At each end of a router's long axis, on both sides of the bed, a rubber buffer stops the gantry. Design the block that holds the buffer.

- **Seat:** the vertical outer face of a steel side member with an 8 mm wall, which can be drilled and tapped.
- **Buffer:** 34 mm across its base, with an M8 stud 12 mm long. Its axis runs along the bed, 72 mm out from the seat.
- **Place:** the buffer's base lies 42 mm beyond the end of the rail's land and 73 mm short of the member's end. The block stands behind it.
- **Load:** 325 kg arrive at 0.5 m/s on two buffers, while the motors may still push with 1.6 kN a side. Allow 4 kN along the buffer's axis.
- **Surroundings:** wood dust, indoors.
- **Quantity:** 1200 a year.

A push of 4 kN at 72 mm from the seat tries to tip the block about its rear edge, so the screws' places matter most. I use three M6. Two stand on the buffer's side, 32 mm from that edge, and one behind, at 12 mm. The front two then carry about 288,000 / 68.5 = 4.2 kN each, well within an M6 of class 8.8.

The triangle also leaves the middle free for the buffer's M8 thread, 14 mm deep, which runs in between the two front counterbores.

The block is 48 x 48 mm and 90 high, so there is metal all round the buffer's base. The counterbores go 48 deep. That leaves a 42 mm grip, and an M6 x 50 fills the member's 8 mm wall with thread.

Aluminium 6061-T6 square bar needs only sawing, facing, drilling and tapping. It is anodised.

CAD program (CadQuery, mm):

```python
"""Y buffer block. z = 0 is its seat, and z points out from the side member; x runs along the bed, toward the buffer."""

import cadquery as cq

PITCH = {3: 0.5, 4: 0.7, 5: 0.8, 6: 1, 8: 1.25, 10: 1.5, 12: 1.75, 20: 2.5}
CLEAR = {3: 3.4, 4: 4.5, 5: 5.5, 6: 6.6, 8: 9, 12: 13.5}
COUNTERBORE = {5: 9.5, 6: 11, 8: 14}
BUFFER = 48
BUFFER_SCREWS = ((8, -14), (8, 14), (-12, 0))
Y_BUFFER_H = 90
Y_BUFFER_AXIS = 72
Y_BUFFER_SINK = 48


def blind_threads(body, face, point, d, depth):
    """Tapped holes, drilled three pitches deeper than their thread."""
    drill = round(d - PITCH[d] + 0.01, 1)
    return (
        body.faces(face).workplane(origin=point)
        .hole(d, depth)
        .faces(face).workplane(origin=point)
        .hole(drill, depth + 3 * PITCH[d])
    )


height = Y_BUFFER_H
axis = Y_BUFFER_AXIS
sink = Y_BUFFER_SINK

piece = (
    cq.Workplane("XY")
    .box(BUFFER, BUFFER, height, centered=(True, True, False))
    .faces(">Z").workplane(origin=(0, 0, height))
    .pushPoints(BUFFER_SCREWS)
    .cboreHole(CLEAR[6], COUNTERBORE[6], sink)
)
piece = blind_threads(piece, ">X", (BUFFER / 2, 0, axis), 8, 14)

result = piece
```
